- Holds a frameless motor, its rear bearing and its brake inside a robot joint.
- Datum: front face, z = 0, on an 80 mm flange with a 60.01 mm spigot that enters 2 mm.
- Stator: 60 mm outside, laminations from z = 7.5 to 17.5, windings 56.4 mm outside, to z = 22.
- Rear bearing 20 × 32 × 7 mm from z = 24, with a wave washer behind it, 1.6 mm high when loaded.
- The joint housing stops the part at z = 4 and has a 66 mm bore behind that.
- On a 74 mm circle: twelve M3 screws pass through from 15°, two M2.5 screws end here at 0° and 180°, and a 3 mm dowel at 90°.
- Behind: a brake 48 mm across with three M3 screws on a 41 mm circle, evenly from 0°, and three M3 standoffs at radius 28, evenly from 60°. Motor and thermistor leads leave rearward at 148° and 166°.
- A wiring loop passes 34.7 mm from the axis.
- 54 N m peak at the flange. 3,000 a year.

The stator and the rear bearing must share an axis, so one piece holds both, turned from 6061-T6, which also carries heat away from the windings.

The stator is bonded in a 60.05 mm bore and stops on a step at z = 17.5. The step's bore is 58.4 mm, wide enough to clear the windings. Outside, 65.9 mm slips into the housing with 0.1 mm of play and leaves a wall of 2.9 mm.

The rear wall runs from z = 24 to 35. It takes the 7 mm bearing, the 1.6 mm washer and a 2.4 mm floor for the washer to push on. The same 11 mm gives the brake and standoff screws 8 mm of thread without breaking through. The bearing can slide in its bore, so the washer keeps it loaded as the parts warm.

A flange 80 mm across and 4 mm thick is clamped between the gear stack and the housing. Two threads in it hold the drive together on the bench.

CAD program (CadQuery, mm):

```python
"""Small motor casing. Its front face, the brief's z = 0, lies at z = -35 here, and its rear face at z = 0; z runs rearward in both."""

import math
import cadquery as cq

CASING_FIT = 0.1  # play of a motor casing in its housing
BOND = 0.05  # play of a bonded seat
BREAK = 0.5  # lead-in chamfer, and the break of a cut edge on a cast skin
GEAR_SCREWS = 12
BEARING_W = 7
DOWEL_ANGLE = 90
POST_ANGLES = (60, 180, 300)  # standoffs
BRAKE_ANGLES = (0, 120, 240)  # brake screws
CASING_THREAD = 8
PITCH = {1.6: 0.35, 2: 0.4, 2.5: 0.45, 3: 0.5, 4: 0.7, 5: 0.8, 6: 1, 8: 1.25}
CLEAR = {2: 2.4, 2.5: 2.9, 3: 3.4, 4: 4.5, 5: 5.5, 6: 6.6, 8: 9}
LEADS = {"motor": 148, "thermistor": 166, "brake": 45, "encoder": 222}  # angles at which leads rise past a driver board


class Joint:
    """Sizes of a joint: large for J1 to J3, small for J4 to J6. z runs from the output to the cap, x along the branch."""

    def __init__(self, name):
        pick = lambda large, small: large if name == "Large" else small
        self.end = pick(-70, -64)  # output end of the housing
        self.m = pick(4, 3)
        # Strain wave gear, hat type, on its crossed roller bearing
        self.gear_d, self.gear_pcd = pick(110, 80), pick(102, 74)
        self.gear = self.end + 1  # front of the circular spline
        self.race = self.gear + pick(10, 6.5)
        self.hat = self.race + pick(18, 15)
        self.front = self.hat + pick(3, 2.5)  # front flange's face
        # Frameless motor and its casing
        self.stator_d, self.stack_l, self.coil = pick(85, 60), pick(17, 10), pick(5.5, 4.5)
        self.stator_rim = pick(2.2, 1.8)
        self.casing_d = pick(92, 66)
        self.casing = self.front + pick(5, 4)
        self.seat = self.casing + pick(5, 4)  # the drive's seat in the housing
        self.journal = self.casing + 2  # back of the front bearing
        self.stack = self.journal + 1 + self.coil
        self.bulkhead = self.stack + self.stack_l + self.coil + 2
        self.back = self.bulkhead + 11
        self.lead_r, self.lead_hole = pick(38.5, 26.5), pick(5, 4)
        # Two screws and a dowel make one unit of gear, front flange and casing
        self.keeper_m = pick(3, 2.5)
        # Rotor shaft, bearings and seals
        self.rear_bearing = pick((30, 42, BEARING_W), (20, 32, BEARING_W))
        self.washer = pick((35, 41.6, 0.5, 2), (26.4, 31.6, 0.4, 1.6))  # bore, outside, sheet, working height
        # Brake and board
        self.brake_pcd = pick(64, 41)
        self.post_r = pick(41, 28)


SMALL = Joint("Small")


def polar(r, angle):
    return r * math.cos(math.radians(angle)), r * math.sin(math.radians(angle))


def broken(corners):
    """The outline through corners (r, z); a third number is that corner's chamfer."""
    points = []
    for k, (r, z, *size) in enumerate(corners):
        for other in (corners[k - 1], corners[(k + 1) % len(corners)]) if size else ():
            share = size[0] / math.dist((r, z), other[:2])
            points.append((r + (other[0] - r) * share, z + (other[1] - z) * share))
        points += [] if size else [(r, z)]
    return points


def tap_drill_depth(m, depth):
    return depth + 3 * PITCH[m]


def motor_casing_section(j):
    stator, coil, bearing = (j.stator_d + BOND) / 2, j.stator_d / 2 - j.stator_rim + 1, j.rear_bearing[1] / 2
    r, floor, opening = (j.casing_d - CASING_FIT) / 2, j.bulkhead + BEARING_W + j.washer[3], j.washer[0] / 2 - 0.2
    return [(stator, j.casing, BREAK), (j.gear_d / 2, j.casing, BREAK), (j.gear_d / 2, j.seat, BREAK), (r, j.seat), (r, j.back, BREAK), (opening, j.back, 0.3),
            (opening, floor), (bearing, floor), (bearing, j.bulkhead, BREAK), (coil, j.bulkhead), (coil, j.stack + j.stack_l), (stator, j.stack + j.stack_l)]


def posts(j):
    return [polar(j.post_r, angle) for angle in POST_ANGLES]


def brake_screws(j):
    return [polar(j.brake_pcd / 2, angle) for angle in BRAKE_ANGLES]


def lead_hole(j, lead):
    return polar(j.lead_r - 0.5, LEADS[lead])


j = SMALL

casing = (
    cq.Workplane("XZ")
    .polyline(broken(motor_casing_section(j)))
    .close()
    .revolve(360, (0, 0, 0), (0, 1, 0))
)

# Gear screws, keeper screws and dowel, through the flange
casing = (
    casing.copyWorkplane(cq.Workplane("XY", origin=(0, 0, j.casing)))
    .polarArray(j.gear_pcd / 2, 180 / GEAR_SCREWS, 360, GEAR_SCREWS)
    .circle(CLEAR[j.m] / 2)
    .cutBlind(j.seat - j.casing)
    .polarArray(j.gear_pcd / 2, 0, 360, 2)
    .circle(j.keeper_m / 2)
    .cutBlind(j.seat - j.casing)
    .pushPoints([polar(j.gear_pcd / 2, DOWEL_ANGLE)])
    .circle(j.m / 2)
    .cutBlind(j.seat - j.casing)
)

# Blind threads, drilled three pitches deeper, and the holes for the leads
casing = (
    casing.copyWorkplane(cq.Workplane("XY", origin=(0, 0, j.back)))
    .pushPoints(posts(j) + brake_screws(j))
    .cboreHole(3 - PITCH[3], 3, CASING_THREAD, tap_drill_depth(3, CASING_THREAD))
    .pushPoints([lead_hole(j, "motor")])
    .hole(j.lead_hole, j.back - j.bulkhead)
    .pushPoints([lead_hole(j, "thermistor")])
    .hole(CLEAR[3], j.back - j.bulkhead)
)

result = casing
```
